- A vehicle's hull drops from a sheer at z 1480 to an aft deck whose underside is at z 1180. This wall closes the step and carries engine-room equipment on its fore face.
- Positions are (y, z): y to starboard from the centre plane, z from the ground.
- Hull sides: inner faces at y ±266. The 6 thick aft deck butts against the wall's aft face.
- Muffler, 7 kg, its axis 92 ahead of the wall: M8 screws at (-225, 1250), (-35, 1250), (-225, 1420), (-35, 1420).
- Distribution box: M8 at (90, 1380) and (230, 1380).
- Battery switch: 30 spigot at (40, 1290), its key worked from outside; M8 at (40, 1258) and (40, 1322).
- All lugs are 4 thick and take M8 × 12 screws. One person fits them from the engine room, so nobody can hold nuts behind.
- Spray and engine heat. One a year.

With nobody to hold nuts behind, the wall itself must have the threads, and that sets its thickness. An M8 × 12 screw through a 4 mm lug leaves 8 mm of thread, so the plate is 8 thick: one full diameter of engagement in mild steel S235. The 7 kg muffler is no load for it.

I laser-cut one flat rectangle, 532 wide to fit between the hull sides, and tap eight M8 holes. A 31 hole passes the switch's 30 spigot, so the battery can be cut off from the deck without opening a cover.

The plate runs from z 1480 down to z 1150. That is 30 below the underside of the aft deck, so the deck meets a flat face and not an edge, and the joint can be welded from above and below. It needs no folds: the hull sides and the deck stiffen three of its edges.

The model, in build123d:

```python
"""Step wall, drawn lying flat: x is the brief's y, y is its z, and z = 0 is the fore face."""

import functools
from build123d import *

HULL_U = 270
HULL_T = 4
INNER_U = HULL_U - HULL_T
SHEER_Z = 1480
BULKHEAD_T = 8
STEP_WALL_Z = 1150
JUNCTION_Y, JUNCTION_Z, JUNCTION_SCREWS = 160, 1380, (-70, 70)
SWITCH_Y, SWITCH_Z, SWITCH_D, SWITCH_SCREWS = 40, 1290, 30, (-32, 32)
MUFFLER_SCREWS = [(a * 95, z) for a in (-1, 1) for z in (1250, 1420)]
EXHAUST_Y = -130


def dots(points, d, plane=Plane.XY):
    """A sketch of equal circles."""
    with BuildSketch() as sketch:
        with Locations(*[tuple(p) for p in points]):
            Circle(d / 2)
    return plane * sketch.sketch


def plate(length, width, corner=0, at=(0, 0), plane=Plane.XY):
    """A sketch of a rectangle with round corners."""
    with BuildSketch() as sketch:
        with Locations(at):
            RectangleRounded(length, width, corner) if corner else Rectangle(length, width)
    return plane * sketch.sketch


STEP_TAPPED = [*((JUNCTION_Y + y, JUNCTION_Z) for y in JUNCTION_SCREWS), *((SWITCH_Y, SWITCH_Z + z) for z in SWITCH_SCREWS), *((EXHAUST_Y + y, z) for y, z in MUFFLER_SCREWS)]


@functools.cache
def make_step_wall():
    with BuildPart() as wall:
        extrude(plate(2 * INNER_U, SHEER_Z - STEP_WALL_Z, at=(0, (SHEER_Z + STEP_WALL_Z) / 2)), BULKHEAD_T)
        extrude(dots(STEP_TAPPED, 8), BULKHEAD_T, mode=Mode.SUBTRACT)
        extrude(dots([(SWITCH_Y, SWITCH_Z)], SWITCH_D + 1), BULKHEAD_T, mode=Mode.SUBTRACT)
    return wall.part


result = make_step_wall()
```
